- Last piece of a robot arm: it carries the tool, a small circuit board and the tool's socket. Datum: the face toward the wrist joint.
- Wrist: 88 mm across, spigot 69.9 x 7 mm. Eight M3 screws on a 78 mm circle stand in this part, and an M3 screw clocks it radially, 4 mm from the datum.
- Tool face at 30.5 mm, to ISO 9409-1-50-4-M6: four M6 on a 50 mm circle, a 6 mm pin on it, recess 31.5 mm, boss 63 mm.
- Board: 62 mm across, underside 15 mm from the datum, on 1 mm spacers with two M3 screws 54 mm apart.
- Socket: M8 with a 6 mm thread and a 10 mm flange, on the side, 12 mm from the datum and in line with the pin.
- Load: 10 kg, with 56 N·m bending or twisting, 81 N·m in a shock.
- IP54; nothing may leak past the tool's screws.
- Make 5,000 a year.

Both faces and their centring bores must share one axis, so the flange is turned from 6061-T6 bar. Holes and socket seat are milled, and the part is anodised.

From the wrist side a 70 mm pocket takes the board. It ends in a ledge 16 mm deep, where the board's spacers rest. A solid web of 7 mm remains between pocket and tool recess. The M6 threads are 8.5 mm deep and blind, so the tool's screws open no way into the electronics. At 81 N·m one of them takes up to 4 × 81 / (4 × 0.05) = 1.6 kN.

The eight M3 threads sit in the rim round the pocket, where the outermost takes about 520 N.

A flat milled 41 mm from the axis gives the socket's flange a level seat. The wall behind it is 6 mm thick, as long as the socket's thread. The tool's pin hole lies in line with it, so the socket also shows how the tool goes on.

CAD program (CadQuery, mm):

```python
"""Tool flange."""

import math
import cadquery as cq

TOOL_REACH = 92.2  # axis 5 to the tool face
PITCH = {3: 0.5, 6: 1}
CORE = {3: 2.5, 6: 5}
LEAD_IN = 0.5
SPIGOT = 7
ALIGN_AT = 4


class SMALL:
    """One size of joint. Radii end in _r."""
    port_z, port_r = 61.7, 44
    pilot_r, bolt_r, bolts, bolt_m, bolt_thread = 35, 39, 8, 3, 8


TOOL_T = TOOL_REACH - SMALL.port_z
TOOL_BOSS_R, TOOL_BOSS, TOOL_BOLT_R, TOOL_RECESS_R, TOOL_RECESS, TOOL_PIN, TOOL_THREAD = 31.5, 6.5, 25, 15.75, 6, 6, 8.5
TOOL_ROOM = 17.5
TOOL_LEDGE = 16
TOOL_LEDGE_R = 23
TOOL_SCREW_R = 27
TOOL_SCREW_ANGLES = (0, 180)
TOOL_SOCKET_Z, TOOL_FLAT, TOOL_FLAT_W = -12, 41, 14


def polar(r, angle):
    return r * math.cos(math.radians(angle)), r * math.sin(math.radians(angle))


def circle_of(r, count, start=0.0):
    return [polar(r, start + 360 * k / count) for k in range(count)]


def turned(points):
    return cq.Workplane("XZ").polyline(points).close().revolve(360, (0, 0, 0), (0, 1, 0))


def drilled(piece, plane, points, d, depth):
    """Holes down the z axis of the plane, one at each point."""
    return piece.copyWorkplane(cq.Workplane(plane)).pushPoints(points).hole(d, depth)


def tapped(piece, plane, points, m, depth):
    piece = drilled(piece, plane, points, m, depth)
    return drilled(piece, plane, points, CORE[m], depth + 2 * PITCH[m])


def bolt_points(s):
    return circle_of(s.bolt_r, s.bolts, 180 / s.bolts)


def machine_port(piece, s):
    """The tapped half of a coupling: pilot H7 with its lead-in, ring of threads, thread of the alignment screw."""
    pilot = [(0, 0), (s.pilot_r + LEAD_IN, 0), (s.pilot_r, -LEAD_IN), (s.pilot_r, -SPIGOT - 0.5), (0, -SPIGOT - 0.5)]
    piece = piece.cut(turned(pilot))
    piece = tapped(piece, cq.Plane.XY(), bolt_points(s), s.bolt_m, s.bolt_thread)
    side = cq.Plane(origin=(s.port_r + 2, 0, -ALIGN_AT), xDir=(0, 1, 0), normal=(1, 0, 0))
    return drilled(piece, side, [(0, 0)], 3, s.port_r - s.pilot_r + 3)


TOOL_BOLTS = circle_of(TOOL_BOLT_R, 4, 45)
TOOL_PIN_AT = [(0, TOOL_BOLT_R)]
TOOL_SCREWS = [polar(TOOL_SCREW_R, a) for a in TOOL_SCREW_ANGLES]
TOOL_FACE = cq.Plane(origin=(0, 0, -TOOL_T), xDir=(-1, 0, 0), normal=(0, 0, -1))
TOOL_SOCKET = cq.Plane(origin=(0, TOOL_FLAT, TOOL_SOCKET_Z), xDir=(1, 0, 0), normal=(0, 1, 0))


def tool_section():
    s, step = SMALL, TOOL_BOSS - TOOL_T
    return [(0, TOOL_RECESS - TOOL_T), (TOOL_RECESS_R, TOOL_RECESS - TOOL_T), (TOOL_RECESS_R, LEAD_IN - TOOL_T), (TOOL_RECESS_R + LEAD_IN, -TOOL_T),
            (TOOL_BOSS_R - LEAD_IN, -TOOL_T), (TOOL_BOSS_R, LEAD_IN - TOOL_T), (TOOL_BOSS_R, step), (s.port_r - 3, step), (s.port_r, step + 2), (s.port_r, 0),
            (s.pilot_r, 0), (s.pilot_r, -TOOL_LEDGE), (TOOL_LEDGE_R, -TOOL_LEDGE), (TOOL_LEDGE_R, -TOOL_ROOM), (0, -TOOL_ROOM)]


piece = machine_port(turned(tool_section()), SMALL)
piece = tapped(piece, TOOL_FACE, TOOL_BOLTS, 6, TOOL_THREAD)
piece = (
    piece.copyWorkplane(cq.Workplane(TOOL_FACE))
    .pushPoints(TOOL_BOLTS + TOOL_PIN_AT)
    .cskHole(TOOL_PIN, TOOL_PIN + 2 * LEAD_IN, 90, 6)
)
piece = drilled(piece, TOOL_FACE, TOOL_PIN_AT, TOOL_PIN - 0.2, 7)
piece = tapped(piece, cq.Plane.XY(origin=(0, 0, -TOOL_LEDGE)), TOOL_SCREWS, 3, 6.5)
piece = piece.cut(cq.Workplane(TOOL_SOCKET).rect(50, TOOL_FLAT_W).extrude(10))
piece = drilled(piece, TOOL_SOCKET, [(0, 0)], 8, 8)

result = piece
```
